A dark panel covers the left flank of a robot's torso, with its screws and wires, and lets out the light of an LED tape that runs from (−124, 570) to (−60, 1100), given as y back and z up from the floor under the wheel axis. It presses onto the flank, 196 mm from the middle, by five M4 ball studs at (−141, 481), (−82, 700), (−36, 1212), (148, 1130) and (171, 1225); the last two lie behind a seam, where the wall turns inward by 2°. An arm swings past 219 mm from the middle, and its shaft at (57, 1198) has a 46 mm flange that the panel must pass over. Dealers pull it off for service; 150 a year.

This is a long, shallow tray of about 390 x 830 mm, so it is vacuum-formed in ABS with a 2.5 mm wall, routed and painted.

It is 18 mm deep and starts 0.5 mm off the flank, which leaves about 4 mm to the passing arm. A 17 mm radius rounds nearly the whole depth of the edge, so the sheet draws easily and sleeves don't catch.

The outline is a narrow strip that swells into a lobe round the shoulder. There a 52 mm hole passes over the 46 mm flange with 3 mm all round.

Behind the seam a plain flat rim would gape, since the wall falls away. The tray is therefore formed deeper, and its rim is trimmed to two planes, one for each wall.

A long curved opening from z = 497 to 1168 takes a translucent strip over the LED tape. There are no holes for screws. The studs stand on bosses bonded inside.

The model, in build123d:

```python
"""Left side panel."""

import math
from functools import cache
from build123d import *

def sin(degrees):
    return math.sin(math.radians(degrees))


def cos(degrees):
    return math.cos(math.radians(degrees))


def tan(degrees):
    return math.tan(math.radians(degrees))


FORM_DRAFT = 3
TORSO_HALF_W = 196
TORSO_TOP = 1285
TORSO_DRAFT = 1
NECK_Y = 78
SEAM_LEAN = 14
SEAM = Plane((0, NECK_Y, TORSO_TOP), (1, 0, 0), (0, -cos(SEAM_LEAN), sin(SEAM_LEAN)))  # between front and back
SIDE_PANEL = [(-167, 452, 24), (-84, 1237, 56), (32, 1284, 220), (221, 1279, 93), (221, 1096, 110), (10, 945, 200), (-104, 462, 26)]
SIDE_PANEL_H, SIDE_PANEL_R, SIDE_WALL, SIDE_HOLE_D = 18, 17, 2.5, 52
SIDE_PANEL_SKIRT = 6  # behind the seam the rim reaches in, to follow the back's draft
SIDE_LIGHT = [(-137, 497, 4), (-90, 900, 1500), (-52, 1075, 500), (0, 1168, 4), (6, 1112, 8), (-38, 1055, 200), (-77, 900, 1500), (-128, 497, 4)]
SHOULDER_Y, SHOULDER_Z = 57, 1198
PANEL_GAP = 0.5
DOWN = (Align.CENTER, Align.CENTER, Align.MAX)


def rounded_outline(corners, inset=0):
    """A face from corners (x, y, radius), its edge moved inward by inset."""
    points = [Vector(c[0], c[1]) for c in corners]
    hand = math.copysign(1, sum(a.cross(b).Z for a, b in zip(points, points[1:] + points[:1])))
    arcs = []
    for k, point in enumerate(points):
        into, onward = (point - points[k - 1]).normalized(), (points[(k + 1) % len(points)] - point).normalized()
        half = math.radians(into.get_angle(onward)) / 2
        convex, bisector = hand * math.copysign(1, into.cross(onward).Z), (onward - into).normalized()
        point += bisector * (convex * inset / math.cos(half))
        radius = max(corners[k][2] - convex * inset, 0) if corners[k][2] else 0
        reach = radius * math.tan(half)
        arcs.append((point - into * reach, point + bisector * (radius / math.cos(half) - radius), point + onward * reach))
    edges = []
    for arc, following in zip(arcs, arcs[1:] + arcs[:1]):
        if arc[0] != arc[2]:
            edges.append(Edge.make_three_point_arc(*arc))
        edges.append(Edge.make_line(arc[2], following[0]))
    face = Face(Wire(edges))
    return face if face.normal_at().Z > 0 else -face


def hollowed(body, wall):
    """The shell between a body and its room, open at their common rim."""
    outer, inner = (sorted(solid.faces(), key=lambda face: face.center().Z if face.geom_type == GeomType.PLANE else math.inf) for solid in (body(), body(wall)))
    return Solid(Shell([Face(outer[0].outer_wire(), [inner[0].outer_wire()]), *outer[1:], *inner[1:]])).fix()


@cache
def side_panel_body(wall=0):
    """The left one; its x and y are the robot's y and z."""
    with BuildPart() as body:
        extrude(rounded_outline(SIDE_PANEL, wall), SIDE_PANEL_H - wall)
        fillet(body.faces().sort_by(Axis.Z)[-1].edges(), SIDE_PANEL_R - wall)
        skirt = Pos(0, 0, -SIDE_PANEL_SKIRT) * rounded_outline(SIDE_PANEL, wall - SIDE_PANEL_SKIRT * tan(FORM_DRAFT))
        loft([skirt, rounded_outline(SIDE_PANEL, wall)], ruled=True)
    return body.part


def flank(side, draft=TORSO_DRAFT):
    """The outside of the chest's drafted side wall, with the robot's y (times side) and z as its coordinates; the back's has the opposite draft."""
    normal = Vector(side * cos(draft), 0, 0) + SEAM.z_dir * sin(draft)
    x = TORSO_HALF_W + SEAM.origin.dot(SEAM.z_dir) * tan(draft)
    return Plane((side * x, 0, 0), Vector(0, 0, 1).cross(normal), normal)


def lobe_seat(side):
    """In a side panel: the plane of its rim behind the seam."""
    return Plane(flank(side).offset(PANEL_GAP).location.inverse() * flank(side, -TORSO_DRAFT).offset(PANEL_GAP).location)


@cache
def make_left_side_panel():
    with BuildPart() as torso:
        Box(3 * TORSO_TOP, 3 * TORSO_TOP, 2 * SIDE_PANEL_SKIRT, align=DOWN)
        split(bisect_by=lobe_seat(1), keep=Keep.BOTTOM)
    with BuildPart() as panel:
        add(hollowed(side_panel_body, SIDE_WALL))
        add(torso.part, mode=Mode.SUBTRACT)
        with BuildSketch():
            add(rounded_outline(SIDE_LIGHT))
            with Locations((SHOULDER_Y, SHOULDER_Z)):
                Circle(SIDE_HOLE_D / 2)
        extrude(amount=2 * SIDE_PANEL_H, mode=Mode.SUBTRACT)
    return panel.part


result = make_left_side_panel()
```
